- Carries the handle-opening spring of a hand cutter and keeps it from buckling.
- Datum: the axis of the rivet that it swings on; the spring lies along +x.
- Rivet: 4 mm shank, across a fork 8 mm wide inside.
- Spring: 6.7 mm outside, 4.7 mm inside. Its near end must rest 4.5 mm from the rivet axis.
- The spring's far end stands in a pocket. The pocket's floor is 28.0 mm from the rivet axis with the handles open, and 21.2 mm with them shut.
- Force: 22 N open, 57 N shut.
- It swings about 19° on the rivet during each squeeze.
- Oil and some grit.
- One per tool, 20,000 a year.

A flat stamping does this job: an eye, a shoulder and a stem, pierced and blanked from 1.9 mm DC01. At 57 N the stress is negligible, so the sizes come from the fit.

The stem is 4 mm wide. Across its corners it measures √(4² + 1.9²) = 4.43 mm, which slides inside the 4.7 mm spring. It is 15.5 mm long and so ends 20 mm from the rivet, 1.2 mm short of the pocket's floor when the handles are shut. Its end is rounded, so the spring slips on easily.

The body is 9 mm wide, and its square shoulders catch the 6.7 mm spring on both sides of the stem. Behind the 4.1 mm hole it is rounded, so it can swing in the fork.

The model, in FreeCAD:

```python
"""Spring guide."""

import FreeCAD as App
import Part
from FreeCAD import Vector

PLAY = 0.1
LOCK_D = 4
LOCK_EYE = LOCK_D + PLAY  # the hole for the rivet
GUIDE_T, GUIDE_W, SHOULDER, STEM_W, STEM_L = 1.9, 9, 4.5, 4, 15.5
GUIDE_HALF = [(-GUIDE_W / 2, GUIDE_W / 2, 4.3), (SHOULDER, GUIDE_W / 2, 0.4), (SHOULDER, STEM_W / 2, 0.3), (SHOULDER + STEM_L, STEM_W / 2, 1.8)]
GUIDE = GUIDE_HALF + [(x, -y, r) for x, y, r in GUIDE_HALF[::-1]]

points = [Vector(x, y, -GUIDE_T / 2) for x, y, _ in GUIDE]
outline = Part.makePolygon(points + points[:1])
guide = Part.Face(outline).extrude(Vector(0, 0, GUIDE_T))
for x, y, radius in GUIDE:
    corner = Vector(x, y, 0)
    edge = min(guide.Edges, key=lambda e: e.CenterOfMass.distanceToPoint(corner))
    guide = guide.makeFillet(radius, [edge])

eye = Part.makeCylinder(LOCK_EYE / 2, GUIDE_T + 2, Vector(0, 0, -GUIDE_T / 2 - 1))
result = guide.cut(eye)
Part.show(result)
```
